- Locks the folding joint of a drone's arm by hand, and must stay on the arm when undone.
- Datum: the joint's butting face, x outward.
- Inner half: male thread M39 × 1.5 from x = 0 back to −9.5; a larger shoulder starts at −12.
- Outer half: collar 37.2 mm in diameter to x = 7.9, then a 45° cone down to a 35 mm shank at x = 9. Two screw heads, 5.7 mm across, stand 1.7 mm proud of the shank at x = 40.
- A sprung catch with a 3 mm wide nose presses down at 21 mm radius, from x = −8 to 0. It should allow tightening and resist loosening.
- Load: lift closes the joint by itself; the sleeve resists the outer arm's droop, about 3.6 N m about a pin 21 mm below the axis.
- Wet gloves, grit, spray.
- 1,800 a year.

A captive union nut suits this: it threads on to the inner half and pulls on the cone of the outer half. Droop asks only 3.6 / 0.021 = 170 N of it, so hand tightening should do.

The grip and the catch want the same thing, ridges along the outside. Eighteen flutes, each with a ramp and a square flank, serve as both knurl and ratchet. They run lengthwise, so an extruded 6061 profile supplies them. The front is turned down to 42 mm to pass under the catch, and the rear edge is bevelled.

Thread and cone are cut in one chucking so that they pull straight. The sleeve is 45 mm long and starts at x = −10. It leaves the thread after seven turns. After eight, or 12 mm, an inner step meets the screw heads, with the front 2 mm beyond the face and the joint free to fold.

At 45 mm outside diameter, about 1.5 mm of metal remains under the flutes at the thread relief.

The model, in CadQuery:

```python
"""Lock sleeve. A union nut, captive on the tongue (the joint's outer half): screwed on to the nose of the fork (the inner half), it draws the two faces together.
Here x runs outward from the joint's pin, so the butting face, the brief's x = 0, is at x = 25."""

import cadquery as cq

LEAD_IN = 0.5
FORK_FACE = 25
PAD_H = 21
LOCK_D = 39
LOCK_PITCH = 1.5
LOCK_TURNS = 8
TONGUE_D = 35
CONE_TO = 34
SLEEVE_FROM, SLEEVE_TO, SLEEVE_D, SLEEVE_FLUTES, FLUTE_DEPTH = 15, 60, 45, 18, 1.2
TONGUE_SCREW_X = 65
BUTTON_HEAD_D = 5.7
SLEEVE_OUT = [(PAD_H - LEAD_IN, SLEEVE_FROM), (PAD_H, SLEEVE_FROM + LEAD_IN), (PAD_H, SLEEVE_FROM + 4), (PAD_H + 2, SLEEVE_FROM + 6), (PAD_H + 2, SLEEVE_TO - 2), (PAD_H, SLEEVE_TO)]
SLEEVE_BORE, SLEEVE_LIP, SLEEVE_RELIEF = 37.4, TONGUE_D + 0.2, (39.5, FORK_FACE + 1, FORK_FACE + 5)
SLEEVE_STOP = TONGUE_SCREW_X - BUTTON_HEAD_D / 2 - LOCK_TURNS * LOCK_PITCH  # the step that meets the heads of the tongue's screws
SLEEVE_IN = [(LOCK_D / 2 + 0.3, SLEEVE_FROM), (SLEEVE_BORE / 2, SLEEVE_FROM + 1), (SLEEVE_BORE / 2, CONE_TO - (SLEEVE_BORE - TONGUE_D) / 2),
             (SLEEVE_LIP / 2, CONE_TO - (SLEEVE_LIP - TONGUE_D) / 2), (SLEEVE_LIP / 2, SLEEVE_STOP), (SLEEVE_RELIEF[0] / 2, SLEEVE_STOP), (SLEEVE_RELIEF[0] / 2, SLEEVE_TO)]
PAWL_NOSE = (17, 25, 3)


def half_section(outside, inside):
    """What lies between two lines of (radius, place along the axis)."""
    points = outside + inside[::-1]
    return cq.Workplane("XZ").polyline([(x, r) for r, x in points]).close()


def rod(x, d, length):
    return cq.Workplane("YZ", origin=(x, 0, 0)).circle(d / 2).extrude(length)


def fluted_bar():
    """Each flute is a ratchet tooth: a ramp for the catch when the sleeve is tightened, a square flank against unscrewing."""
    floor, half = SLEEVE_D / 2 - FLUTE_DEPTH, PAWL_NOSE[2] / 2 + 0.2
    flute = cq.Wire.makePolygon(
        [cq.Vector(0, -half, 0), cq.Vector(2, -half, 0), cq.Vector(2, half + 4, 0), cq.Vector(0, half, 0)],
        close=True,
    )
    return (
        cq.Workplane("YZ")
        .circle(SLEEVE_D / 2)
        .extrude(SLEEVE_TO)
        .polarArray(floor, 90, 360, SLEEVE_FLUTES)
        .eachpoint(lambda loc: flute.moved(loc), True)
        .cutBlind(SLEEVE_TO)
    )


relief, start, end = SLEEVE_RELIEF
result = (
    fluted_bar()
    .intersect(half_section(SLEEVE_OUT, SLEEVE_IN).revolve(360, (0, 0, 0), (1, 0, 0)))
    .cut(rod(SLEEVE_FROM, LOCK_D, start - SLEEVE_FROM))
    .cut(rod(start, relief, end - start))
)
```
